Datum: on the seat, at the middle of the stop's front face; y away from the moving carriage, z up.

- Holds a rubber buffer at the end of a linear guide, and catches a carriage that overruns.
- Buffer: 20 mm across, with an M6 stud 8 mm long, on x 0, z 19, facing the carriage.
- Seat: a flat steel bar 25.4 mm wide, or an aluminium deck, with two M5 threads at x ±7.5, y 18. The screws are M5 x 35, put in from above; the deck is 8 mm thick.
- On the steel bar, a bellows' webs slide past 1.5 mm beside it, and its folds pass 43 mm above the seat.
- Load: 1.5 kN on the buffer, along y.
- 900 a year.

A plain block does this job: 25.4 mm square bar in S235, sawn 28 mm long and stood on end. The bar is exactly as wide as the seat, so the bellows' webs pass it as they pass the seat. With the screw heads on top it is 33 mm high, under the folds.

The buffer's thread is blind, 10 mm deep, and its drill point ends at 14.5 mm, just short of the screw holes.

An impact tips the block about its rear lower edge, 7.4 mm behind the screws. Each screw then takes 1500 x 19 / (2 x 7.4) = 1.9 kN, or about 136 MPa in an M5, which is modest. The height leaves 7 mm of an M5 x 35 screw in the seat, so it doesn't come through the 8 mm deck. Holes and thread are drilled in a jig; then the block is tumbled and zinc-plated.

The model, in build123d:

```python
"""End stop."""

from build123d import *

PITCH = {3: 0.5, 4: 0.7, 5: 0.8, 6: 1.0, 8: 1.25, 12: 1.75}  # ISO 261
CLEAR = {3: 3.4, 4: 4.5, 5: 5.5, 6: 6.6, 8: 9, 12: 12.5}  # ISO 273 medium, but for M12, which is closer than the standard's 13 to 14.5
THREAD_DEPTH = {3: 8, 4: 12, 5: 12, 6: 10}
DRILL_POINT = 0.3  # height of a 118 degree point, in diameters
BUFFER_Z = 19
STOP_W, STOP_H, STOP_SCREWS = 25.4, 28, [(-7.5, 18), (7.5, 18)]
UP = (0, 0, 1)
AFT = (0, 1, 0)
CUT = Mode.SUBTRACT
ON_BASE = (Align.CENTER, Align.CENTER, Align.MIN)


def block(x, y, z, mode=Mode.ADD):
    """A box between three pairs of bounds."""
    with Locations((sum(x) / 2, sum(y) / 2, sum(z) / 2)):
        Box(*(abs(b - a) for a, b in (x, y, z)), mode=mode)


def boss(d, points, way, length, mode=Mode.ADD):
    with Locations(*[Plane(p, z_dir=way) for p in points]):
        Cylinder(d / 2, length, align=ON_BASE, mode=mode)


def holes(d, points, way, depth):
    boss(d, points, way, depth, CUT)


def blind_threads(d, points, way):
    """Drilled three pitches deeper than they are tapped."""
    core, drilled = d - PITCH[d], THREAD_DEPTH[d] + 3 * PITCH[d]
    holes(d, points, way, THREAD_DEPTH[d])
    holes(core, points, way, drilled)
    with Locations(*[Plane(p, z_dir=way).offset(drilled) for p in points]):
        Cone(core / 2, 0, DRILL_POINT * core, align=ON_BASE, mode=CUT)


def at_z(points, z):
    return [(x, y, z) for x, y in points]


with BuildPart() as stop:
    block((-STOP_W / 2, STOP_W / 2), (0, STOP_W), (0, STOP_H))
    blind_threads(6, [(0, 0, BUFFER_Z)], AFT)
    holes(CLEAR[5], at_z(STOP_SCREWS, 0), UP, STOP_H)

result = stop.part
```
